- A wall on a floating robot's base plate. It holds three servos and one end of two cross-bars that carry a tray.
- Datum: middle of its foot; x lengthwise, y outward, z up.
- Servo shafts point along y at x = -100, 0, 100, z = 37.5. The cases are 40.4 x 20 mm, centred 10.1 mm toward +x of the shaft, and drop in from above. Ear undersides lie at y = 4.5, with holes on 49.5 x 10 mm and 6 mm grommets that stand 1.1 mm below the ears. Each servo stalls at 1 N m.
- Cross-bars 10 mm wide at x = -40 and 65, undersides at z = 50, screwed from below (2.9 mm). The tray lies at z = 60.
- Base plate: M3 screws from below at x = -140, 10, 140, into heat-set inserts 5.7 mm long. For pegs, a round 3.4 mm hole at x = -10, and slots at x = ±148. For the driver, 7 mm holes at x = -40 and 65.
- Room: 318 mm long, y from -6 to 16.
- Under sea water; it should lift there, to help keep the robot's open tray afloat.
- One needed a year.

A stalled servo loads its ears with 1 N m / 49.5 mm = 20 N, which is little, so lift in water decides the shape. Solid nylon is about as dense as sea water and would barely float; with 63 cm3 of foam inside, the piece lifts by about 0.6 N. The upright is 10 mm thick with 1.6 mm walls round three hollows. They are open at the foot, where the powder runs out and buoyancy foam is poured in. Solid material stays round the screws, the servo ears and the middle peg, and in the ends of the foot.

It is sintered in nylon, lying on its side, and 310 mm long over its rounded feet.

The notches are 42 mm wide, open at the top and chamfered, so that a servo drops in with its grommets on. A recess 1.6 mm deep in the outer face seats the grommets. The cross-bars lie in slots 10.3 mm wide and 10 mm deep. A 7 mm bore under each slot leads the driver up to a 3.4 mm web for the screw.

Three pegs enter the base plate. The middle one, at x = -10, places the piece lengthwise.

The model, in CadQuery:

```python
"""Right upright."""

import cadquery as cq

SIDES = (-1, 1)
FIT = 0.15
LEAD_IN = 0.5
M3_CLEAR = 3.4
INSERT_D = 4
INSERT_HOLE = 7
TAP_CLEAR = 3.3
TAP_GRIP = 3.4
SMALL_PILOT = 1.7
PITCH, AXIS_Z = 100, 42.5
PUMP_X = (-PITCH, 0, PITCH)
PLATE_T = 5
ACCESS_D = 7  # lets a driver reach the screws of the cradles, which are the two cross-bars
DOWEL_D = M3_CLEAR - 2 * FIT
DOWEL_L = 3
UPRIGHT_DOWEL_X = (-148, 148)
DATUM_X = -10  # the middle peg, in the only round peg hole, places the upright lengthwise
UPRIGHT_L, UPRIGHT_H, UPRIGHT_T, UPRIGHT_FACE = 290, 60, 10, 64
UPRIGHT_Y = UPRIGHT_FACE - UPRIGHT_T / 2
FOOT_R, FOOT_LAND = 10, 0.8
NOTCH_W, NOTCH_CHAMFER = 42, 4
UPRIGHT_SCREW_X = (-140, 10, 140)
FRAME_WALL, FOOT_BOSS, EAR_BOSS, EAR_PILOT = 1.6, 8, 9, 6  # the upright is hollow, and poured full of foam from underneath
CRADLE_X = (-40, 65)
CRADLE_W = 10
CRADLE_H = 10
SERVO_L = 40.4
SERVO_W = 20
SERVO_AXIS = 10.1
SERVO_MID = SERVO_L / 2 - SERVO_AXIS
EAR_PITCH = 49.5
EAR_ACROSS = 10
GROMMET_D = 6
GROMMET_LIP = 1.1
SERVO_AT, SERVO_FLOAT = 63.5, 0.5  # its ears from the robot's middle, and the room round it
EAR_SCREWS = [(SERVO_MID + i * EAR_PITCH / 2, j * EAR_ACROSS / 2) for i in SIDES for j in SIDES]


def along(places, z=0):
    """A level workplane at height z, with a point at each x."""
    return cq.Workplane("XY", origin=(0, 0, z)).pushPoints([(x, 0) for x in places])


def dowels(*places):
    """Pointed pegs, from z = 0 down."""
    return along(places).circle(DOWEL_D / 2).extrude(-DOWEL_L).faces("<Z").edges().chamfer(LEAD_IN)


def upright_bays():
    """An upright's three hollows, from front to rear. They leave bosses for the screws and the middle peg, and a wall round each cradle's screw."""
    floor = AXIS_Z - PLATE_T - SERVO_W / 2 - SERVO_FLOAT
    servos = [x + SERVO_MID for x in PUMP_X]
    return (
        cq.Workplane("XY")
        .rect(UPRIGHT_L - 2 * FRAME_WALL, UPRIGHT_T - 2 * FRAME_WALL)
        .extrude(UPRIGHT_H - FRAME_WALL)
        .cut(along(servos, floor - FRAME_WALL).rect(NOTCH_W + 2 * EAR_BOSS, UPRIGHT_T).extrude(UPRIGHT_H))
        .cut(along(CRADLE_X).rect(ACCESS_D + 2 * FRAME_WALL, UPRIGHT_T).extrude(UPRIGHT_H))
        .cut(
            along(CRADLE_X, UPRIGHT_H - CRADLE_H - TAP_GRIP)
            .rect(CRADLE_W + 2 * (FIT + FRAME_WALL), UPRIGHT_T)
            .extrude(UPRIGHT_H)
        )
        .cut(along(UPRIGHT_SCREW_X).rect(FOOT_BOSS, UPRIGHT_T).extrude(INSERT_HOLE + FRAME_WALL))
        .cut(along([DATUM_X]).rect(FOOT_BOSS, UPRIGHT_T).extrude(DOWEL_L))
    )


def make_right_upright():
    """The upright on the robot's +y side. The servos' grommets lie in recesses of its +y face."""
    end, axis = UPRIGHT_L / 2, AXIS_Z - PLATE_T
    floor, seat = axis - SERVO_W / 2 - SERVO_FLOAT, SERVO_AT - GROMMET_LIP - UPRIGHT_Y
    servos = [x + SERVO_MID for x in PUMP_X]

    feet = (
        along([i * (end + FOOT_R) for i in SIDES], FOOT_LAND)
        .rect(2 * FOOT_R, 2 * UPRIGHT_T)
        .extrude(2 * UPRIGHT_H)
        .edges("|Y")
        .fillet(FOOT_R - 0.01)
    )
    upright = (
        cq.Workplane("XY")
        .rect(UPRIGHT_L + 2 * FOOT_R, UPRIGHT_T)
        .extrude(UPRIGHT_H)
        .cut(feet)
        .cut(along(servos, floor).rect(NOTCH_W, 2 * UPRIGHT_T).extrude(UPRIGHT_H))
    )
    upright = (
        upright.edges("|Y and >Z")
        .filter(lambda e: abs(e.Center().x) < end - 1)
        .chamfer(NOTCH_CHAMFER)
        .cut(along(CRADLE_X, UPRIGHT_H - CRADLE_H).rect(CRADLE_W + 2 * FIT, 2 * UPRIGHT_T).extrude(2 * CRADLE_H))
        .cut(upright_bays())
    )

    ears = cq.Workplane("XZ", origin=(0, seat, 0))
    recesses = (
        ears.pushPoints([(x, axis) for x in servos])
        .rect(EAR_PITCH + GROMMET_D + 2 * SERVO_FLOAT, SERVO_W + 2 * SERVO_FLOAT)
        .extrude(-UPRIGHT_T)
    )
    pilots = (
        ears.pushPoints([(x + a, axis + b) for x in PUMP_X for a, b in EAR_SCREWS])
        .circle(SMALL_PILOT / 2)
        .extrude(EAR_PILOT)
    )
    return (
        upright.cut(recesses)
        .cut(pilots)
        .cut(along(CRADLE_X).circle(ACCESS_D / 2).extrude(UPRIGHT_H - CRADLE_H - TAP_GRIP))
        .cut(along(CRADLE_X).circle(TAP_CLEAR / 2).extrude(UPRIGHT_H))
        .cut(along(UPRIGHT_SCREW_X).circle(INSERT_D / 2).extrude(INSERT_HOLE))
        .union(dowels(DATUM_X, *UPRIGHT_DOWEL_X))
    )


result = make_right_upright()
```
